Design the sliding member of an adjustable lower leg. Two work side by side, 28 mm apart, and set the leg's length over 110 mm.

The lower end is fixed in the ankle block: a 16.05 mm socket with 28 mm of grip, crossed by an M5 screw 14 mm from the mouth. Above it the rod passes through a clamp block whose cap sits in a step 42 mm high and grips it from one side. At the shortest setting the two blocks touch; at the longest the cap must still have its full grip. A stop with a 10.95 mm spigot, 12 mm long, is bonded into the upper end. The knee drive reaches the ankle as 60 N crosswise, 176 mm below the clamp at full length. The piece swings with the leg. Quantity: 40 a year.

Length follows from the three things it has to do: 28 mm in the ankle block, 42 mm in the cap's step and 110 mm of travel, 180 mm in all.

The crosswise force bends the pair with 60 × 0.176 = 10.6 N m, which is about 380 N along each rod. Over the 80 mm² left at the cross hole, that is 5 MPa, and each rod's own bending adds about as much. A solid bar would only add mass to a swinging leg, so I use drawn 7075 tube, 16 mm outside with a 2.5 mm wall. Its 11 mm bore takes the stop's spigot with a thin film of adhesive, and the thick wall resists the cap's squeeze.

The shop saws it to length and drills one 5.1 mm hole through it, 14 mm from the lower end. The outside stays plain, so it slides and clamps at any setting.

The model, in build123d:

```python
"""Shank rod."""

from collections import namedtuple
from build123d import *

X = Vector(1, 0, 0)
THIGH_TRAVEL, SHANK_TRAVEL = 100, 110  # for wearers of 1.45 to 1.85 m
ROD_D = 16
ROD_WALL = 2.5
ROD_GRIP = 28
ROD_SCREW_AT = 14
CAP_HEIGHT = 42
PITCH = {3: 0.5, 4: 0.7, 5: 0.8, 6: 1, 8: 1.25, 10: 1.5, 16: 2}
TAP_DRILL = {3: 2.5, 4: 3.3, 5: 4.2, 6: 5, 8: 6.8, 10: 8.5, 16: 14}
Bore = namedtuple("Bore", "kind at way d depth through mouth")


def drilled(at, way, d, depth, through=True, mouth=0):
    return Bore("drill", Vector(at), way, d, depth, through, mouth)


def aim(at, way):
    """A place whose z axis points the given way."""
    return Location(Plane(origin=at, z_dir=way))


def cut_holes(bores):
    """Cuts holes into the part that is being built; a blind thread has three pitches of core hole under it."""
    below = (Align.CENTER, Align.CENTER, Align.MIN)
    for bore in bores:
        with Locations(aim(bore.at, bore.way)):
            Cylinder(bore.d / 2, bore.depth, align=below, mode=Mode.SUBTRACT)
            if bore.kind == "tap" and not bore.through:
                Cylinder(TAP_DRILL[bore.d] / 2, bore.depth + 3 * PITCH[bore.d], align=below, mode=Mode.SUBTRACT)
            if bore.mouth:
                Cone(bore.mouth / 2, bore.d / 2 - 0.5, (bore.mouth - bore.d) / 2 + 0.5, align=below, mode=Mode.SUBTRACT)


def half_section(points):
    """The sketch of a turned shape about z, from (diameter, z) corners."""
    with BuildSketch(Plane.XZ) as section:
        Polygon(*[(d / 2, z) for d, z in points], align=None)
    return section.sketch


def ring_section(bore, outside, z0, z1):
    return half_section([(bore, z0), (outside, z0), (outside, z1), (bore, z1)])


THIGH_ROD, SHANK_ROD = (ROD_GRIP + CAP_HEIGHT + travel for travel in (THIGH_TRAVEL, SHANK_TRAVEL))


def rod_holes(length, ends, d=ROD_D):
    return [drilled((d / 2, 0, z), -X, 5.1, d) for z in (ROD_GRIP - ROD_SCREW_AT, length - ROD_GRIP + ROD_SCREW_AT)[:ends]]


length = SHANK_ROD
ends = 1
d = ROD_D
wall = ROD_WALL

with BuildPart() as rod:
    revolve(ring_section(d - 2 * wall, d, 0, length), Axis.Z)
    cut_holes(rod_holes(length, ends, d))

result = rod.part
```
